A shaft in a robot's forearm takes torque from a coupling and drives the large gear that rolls the wrist. Twenty are needed each year.

Distances run forward from the rear face of the rear bearing:
- Bearings: 10 × 22 × 6 mm, at 0 to 6 and 35.5 to 41.5. Inner rings are 13.8 mm across at the face.
- Coupling: 10 mm clamping bore, 8 mm deep, from −10 to −2.
- Driven gear: module 0.5, 139 teeth, profile shift −0.3, at 56 to 66, with its axis 38.25 mm away. Nothing can support the shaft beyond the front bearing.
- The shaft goes in from the rear with its bearings on, through a 15 mm hole ahead of the front one.
- Torque at the shaft: 1.1 N m rated, 2.42 N m peak, reversing.
- Greased, indoors.

The centre distance leaves 2 × 38.25/0.5 − 139 = 14 teeth. Their root is only 6.05 mm across, too small for a bore and key, so the teeth are hobbed on the shaft itself. Peak torque gives 2.42/0.0035 = 690 N on the teeth. That calls for 16MnCr5, case-hardened and ground.

The overhang is the real problem. The hob needs a neck below the root, here 5.95 mm. With 735 N on the flank, acting 11.5 mm away, the end of that neck sees 409 MPa of bending at peak, or 421 with the torque. Carried straight back to the bearing journal, the same neck would see about 675. So it stays thin only where the hob runs out, and then widens in a taper to 9.4 mm at the journal, without a notch.

Between the bearings the shaft is 12.5 mm, a shoulder for both inner rings. The teeth are 11 mm long, half a millimetre past the gear at each side, and at 8.3 mm across they pass the 15 mm hole.

CAD program (build123d, mm):

```python
"""Roll pinion. z runs forward from the wrist's centre; the rear face of the rear bearing lies at z = -152."""

import math
from collections import namedtuple
from build123d import *

Gear = namedtuple("Gear", "module count shift backlash", defaults=[0, 0.02])  # the backlash is taken off each tooth
Bearing = namedtuple("Bearing", "bore outside width")
Coupling = namedtuple("Coupling", "d length hub screw screw_at")  # each hub's length, and the size and seat of its clamp screw


def polar(radius, angle, centre=(0, 0)):
    return (centre[0] + radius * math.cos(math.radians(angle)), centre[1] + radius * math.sin(math.radians(angle)))


EDGE = 0.4
B6900 = Bearing(10, 22, 6)
NOSE_WEB = (-152, -122)
ROLL_BOSS_TOP = -107.5
ROLL_PINION = Gear(0.5, 14, 0.3)
ROD_COUPLING = Coupling(20, 24, 8, 3, (7.2, 3))
ROD_GAP = ROD_COUPLING.length - 2 * ROD_COUPLING.hub  # rod and pinion shaft each fill a hub, and leave this room to the jaws and their insert
ROLL_GEAR_Z = -96
ROLL_GEAR_W = 10
UPWARD = (Align.CENTER, Align.CENTER, Align.MIN)


def outline(points, plane=Plane.XY):
    with BuildSketch(plane) as sketch:
        with BuildLine():
            Polyline(*points, close=True)
        make_face()
    return sketch.sketch


def turned(start, outside, inside=(), edge=EDGE):
    """Half section of a turned piece along z. outside, inside: (diameter, where it ends), step by step from start. Outer corners are chamfered."""
    def stairs(steps):
        return [(d / 2, z) for (d, end), begin in zip(steps, [start, *(s[1] for s in steps)]) for z in (begin, end)]

    corners = stairs(outside) + stairs(inside or [(0, outside[-1][1])])[::-1]
    points = []
    for before, here, after in zip(corners[-1:] + corners, corners, corners[1:] + corners[:1]):
        a, b = Vector(before) - Vector(here), Vector(after) - Vector(here)
        cut = min(edge, 0.4 * a.length, 0.4 * b.length)
        outer = a.cross(b).Z < 0 and here[0] > 0 and cut >= 0.15
        points += [tuple(Vector(here) + v.normalized() * cut)[:2] for v in (a, b)] if outer else [here]
    return outline(points, Plane.XZ)


def half_tooth(module, count, shift, radius, backlash):
    """Half the angle, in degrees, that a 20 degree involute tooth spans at a radius."""
    pressure, pitch = math.radians(20), module * count / 2
    roll = math.acos(min(1, pitch * math.cos(pressure) / radius))
    thick = module * (math.pi / 2 + 2 * shift * math.tan(pressure)) - backlash
    return math.degrees(thick / (2 * pitch) + math.tan(pressure) - pressure - math.tan(roll) + roll)


def root_d(gear):
    return gear.module * (gear.count - 2.5 + 2 * gear.shift)


def teeth(gear, z, hole=0):
    """A spur gear's section at height z, with a tooth on +x."""
    root, base = root_d(gear) / 2, gear.module * gear.count / 2 * math.cos(math.radians(20))
    tip, foot = root + 2.25 * gear.module, base if base > root + 0.1 else root
    step, edges = 360 / gear.count, []
    for k in range(gear.count):
        def at(radius, flank, tooth=k):
            return polar(radius, tooth * step + flank * half_tooth(*gear[:3], radius, gear.backlash))

        for flank in (-1, 1):
            edges.append(Edge.make_three_point_arc(at(foot, flank), at(0.6 * foot + 0.4 * tip, flank), at(tip, flank)))
            if foot > root:
                edges.append(Edge.make_line(at(root, flank), at(foot, flank)))
        edges += [Edge.make_three_point_arc(at(tip, -1), at(tip, 0), at(tip, 1)), Edge.make_line(at(root, 1), at(root, -1, k + 1))]
    with BuildSketch(Plane.XY.offset(z)) as sketch:
        add(Face(Wire(edges)))
        if hole:
            Circle(hole / 2, mode=Mode.SUBTRACT)
    return sketch.sketch


RUN_OUT = 7
ROD_COUPLING_Z = NOSE_WEB[0] - 2 - ROD_COUPLING.length / 2
WRIST_SHAFT_END = ROD_COUPLING_Z + ROD_GAP / 2
PINION_BEARING_Z = [z - 3 - B6900.width for z in (ROLL_BOSS_TOP, NOSE_WEB[1], NOSE_WEB[1])]  # where the front bearing starts on each of the wrist's three shafts; this one is the first


def wrist_shaft(k, steps):
    revolve(turned(WRIST_SHAFT_END, [(B6900.bore, NOSE_WEB[0] + B6900.width), (12.5, PINION_BEARING_Z[k]), *steps], edge=0.3), Axis.Z)


def pinion_neck(k, pinion, z):
    """The neck in which the hob runs out: its diameter, where its taper leaves the journal, and where that ends."""
    return root_d(pinion) - 0.1, PINION_BEARING_Z[k] + B6900.width + 0.5, z - RUN_OUT + 0.5


k = 0
pinion = ROLL_PINION
z = ROLL_GEAR_Z
width = ROLL_GEAR_W

d, start, end = pinion_neck(k, pinion, z)
with BuildPart() as part:
    wrist_shaft(k, [(B6900.bore, start), (d, z + width + 0.5)])
    with Locations((0, 0, start)):
        Cone(B6900.bore / 2 - 0.3, d / 2, end - start, align=UPWARD)
    extrude(teeth(pinion, z - 0.5), width + 1, dir=(0, 0, 1))

result = part.part
```
